The rotor shafts of our toy quadcopter need plain bearings. Each shaft is 1.5 mm stainless steel, stands upright and turns at 7,900 rpm in hover, 9,900 at most. Two bearings carry it, at the ends of an ABS tower 6.8 mm across; their outer faces are 9.2 mm apart. The tower's seats will be moulded to suit your part, but leave at least 1 mm of plastic round it.

The lower bearing also takes the rotor's lift, 0.5 N at full throttle, from the flat end of an acetal gear hub 3.8 mm in diameter. The upper one carries the shaft's 2.8 mm head when the craft is at rest. Nobody will ever oil them, and dust and hair get in. One part should serve both places: 1.6 million a year.

The shaft's surface runs at π x 1.5 mm x 9,900 / 60 = 0.78 m/s for the life of the toy with no service. Steel straight in ABS would heat and wear it. Sintered bronze holds its own oil, and pressing powder suits 1.6 million identical rings.

The bore is 1.54 mm, which gives the shaft 0.04 mm of play. The length is 2 mm, a little over the shaft's diameter, since the distance between the two bearings keeps the shaft upright.

The outside is 4.6 mm. That leaves 1.1 mm of ABS round it and an end face wider than the 3.8 mm gear hub, so the hub runs on bronze all round. The lift spreads over about 9.5 mm², only 0.05 MPa. Both outer edges have 0.15 mm chamfers. They lead the bush into its press seat, and the part can go in either way up.

The part in CadQuery (millimetres):

```python
"""Bush."""

import cadquery as cq

SHAFT_D = 1.5
BUSH_D = 4.6
BUSH_L = 2
BUSH_PLAY = 0.04

bush = (
    cq.Workplane("XY")
    .circle(BUSH_D / 2)
    .extrude(BUSH_L)
    .edges("%CIRCLE")
    .chamfer(0.15)
    .faces(">Z")
    .workplane(origin=(0, 0, BUSH_L))
    .hole(SHAFT_D + BUSH_PLAY)
)

result = bush
```
